- A pointer under a robot's turning table. It shows a fitter on the floor where the table's zero is.
- It mounts on a flat, downward-facing pad, 1,242 mm above the floor. Two M8 threads lie there, 50 mm apart, in a row 272 mm from the table's centreline.
- The table's edge is up to 340 mm from that centreline. The pointer has to show beyond it and below it.
- Room: 430 mm from the centreline, and 55 mm below the pad.
- People grab it: 500 N down on its outer end must not bend it for good.
- Spray and splashes of aluminium.
- Needed: 1,000 a year.

A flat strip could reach past the table's edge, but it would end only 6 mm below the pad, so the pointer is an angle. One leg runs out under the table to 411 mm from the centreline; the other hangs down and ends 42 mm below the pad, where it can be seen from the floor.

The grab load sets the thickness. 500 N acts 139 mm from the screw row, where the 90 mm width loses two 9 mm holes. In 6 mm plate that is 161 MPa, below the 235 MPa yield of S235. In 4 mm it would be 362 MPa, and the pointer would stay bent.

The width leaves 20 mm from each hole's centre to the edge, and two screws keep the pointer from turning. It is one laser-cut blank with one bend of 9 mm inner radius, then painted.

A V notch, 6 mm deep, in the middle of the lower edge marks the zero. A plain end, 90 mm wide, would cover about 12° of the table's turn. The notch turns with the table, so the fixed pedestal needs a line to read it against. That line is asked of the pedestal's designer: scribed down the 25 mm edge of its top plate, below the notch, with the table at zero. The plate's edge lies 71 mm further in than the pointer's face, so the fitter reads the line from straight in front. From 1 m away, an eye 50 mm to the side misreads the zero by half a degree.

Hands grab the lower corners, and square ones could cut them. They have a radius of 10 mm, and all edges are broken by 0.5 mm before painting.

The part in OpenSCAD (millimetres):

```openscad
// J1 dog, the pointer under the table. The pad is at z = 352 and the table's centreline at y = 0; the pointer runs out toward -y and hangs toward -z.

$fn = 96;
eps = 0.01;

CLEARANCE = 9;  // M8

TABLE_Z0 = 350;
DOG_X = [50, 140];
DOG_Z = TABLE_Z0 + 2;
DOG_Y = [-411, -258];
DOG_DROP = 42;
DOG_TAPS = [for (x = [DOG_X[0] + 20, DOG_X[1] - 20]) [x, -272]];
DOG_T = 6;
DOG_NOTCH = 6;
DOG_CORNER = 10;
BEND_RADIUS = 1.5 * DOG_T;  // inside

width = DOG_X[1] - DOG_X[0];
low = DOG_Z - DOG_DROP;

function arc(c, r, from, to, n = $fn / 4) =
    [for (i = [0:n]) let (a = from + (to - from) * i / n) c + r * [cos(a), sin(a)]];

// The bent strip from the side: y across, z up
module section() {
    outer = BEND_RADIUS + DOG_T;
    centre = [DOG_Y[0] + outer, DOG_Z - outer];
    polygon(concat(
        [[DOG_Y[1], DOG_Z]],
        arc(centre, outer, 90, 180),
        [[DOG_Y[0], low], [DOG_Y[0] + DOG_T, low]],
        arc(centre, BEND_RADIUS, 180, 90),
        [[DOG_Y[1], DOG_Z - DOG_T]]
    ));
}

// What a fillet takes off a corner at the origin
module corner(r) {
    difference() {
        translate([-eps, -eps]) square(r + eps);
        translate([r, r]) circle(r);
    }
}

// Cuts through the hanging leg, drawn from the middle of its lower edge
module through_pointer() {
    translate([(DOG_X[0] + DOG_X[1]) / 2, DOG_Y[0] + DOG_T + eps, low])
        rotate([90, 0, 0])
            linear_extrude(DOG_T + 2 * eps) children();
}

difference() {
    translate([DOG_X[0], 0, 0])
        rotate([90, 0, 90])
            linear_extrude(width) section();

    // the lower corners, where hands grab; all edges are also broken by 0.5, which is not drawn
    through_pointer()
        for (side = [0, 1])
            mirror([side, 0]) translate([-width / 2, 0]) corner(DOG_CORNER);

    for (p = DOG_TAPS)
        translate([p[0], p[1], DOG_Z - DOG_T - eps])
            cylinder(d = CLEARANCE, h = DOG_T + 2 * eps);

    // the notch that marks the zero, in the middle of the lower edge
    through_pointer()
        polygon([[0, DOG_NOTCH], [-DOG_NOTCH - 1, -1], [DOG_NOTCH + 1, -1]]);
}
```
